Wires run through the middle of a robot wrist joint, inside a motor shaft with a Ø14 bore that turns at up to 4,000 rpm. Please design the tube that protects them. It turns slowly with the joint's output, and also drives an angle sensor at the rear.

Measure from the ledge in the stainless steel hub, whose Ø13.012 bore holds the tube's front end. The sensor's ring has a Ø13.03 bore, and its rear face lies at 95.4 mm. A lug in that bore, 2.98 mm wide, reaches 1.5 mm forward from the rear face and must turn with the tube without play that matters. The ring's bearing drags with about 0.01 N m.

A ready-made lead is drawn through; its largest plug is 8.6 × 3.8 mm. The joint turns 360° each way. We need 1,800 tubes a year.

The plug is √(8.6² + 3.8²) = 9.4 mm across its corners, and the shaft leaves 14 mm. A tube of Ø13 with a 12 mm bore passes it with room for wires beside it, and keeps 0.5 mm of wall and 0.5 mm of air to the fast shaft.

Stainless steel 304 suits so thin a wall, since it welds to the hub and needs no coating. It is also stiff enough for the sensor. The bearing's drag twists it by 10 × 95 / (77,000 × 768) = 0.000016 rad, about 3 µm at a load 200 mm away.

Tube stock is sawn to 95.4 mm and ground outside to h6, so that hub and sensor ring fit closely. One notch in the rear end, 3 mm wide and 2 mm deep, takes the lug with 0.02 mm of play. Its extra 0.5 mm of depth keeps the lug off the bottom. Left dry, the play would let the ring turn by 0.02 / 6.25 = 0.0032 rad on the tube, or 0.64 mm at that same load, so the ring is bonded on with retaining compound, which fills it.

CAD program (OpenSCAD, mm):

```openscad
// Small cable tube. Its front end, which stands on the hub's ledge, lies at z = -53, and z runs to the rear.

$fn = 96;
eps = 0.01;

out_web = -53;

// spring-applied brake
brake = [14, 27];

// encoders and cable tube
tube_r = 6.5;
tube_bore_r = 6;
tube_bearing = [6702, 15, 21, 4];  // number, bore, outside, width

RING_GAP = 0.8;
TRACK = 2.5;
RING_HUB = 3.2;
TUBE_KEY = [3, 2];

shaft_end = brake[1] + RING_GAP + TRACK + RING_HUB;
tube_bearing_z = shaft_end + 1.2;
output_ring_z = tube_bearing_z + tube_bearing[3];
tube_end = output_ring_z + 0.5 + RING_HUB;

module ring(inner, outer, low, high) {
    translate([0, 0, low])
        difference() {
            cylinder(r = outer, h = high - low);
            translate([0, 0, -eps])
                cylinder(r = inner, h = high - low + 2 * eps);
        }
}

difference() {
    ring(tube_bore_r, tube_r, out_web, tube_end);
    translate([tube_r / 2, -TUBE_KEY[0] / 2, tube_end - TUBE_KEY[1]])
        cube([tube_r, TUBE_KEY[0], TUBE_KEY[1] + eps]);
}
```
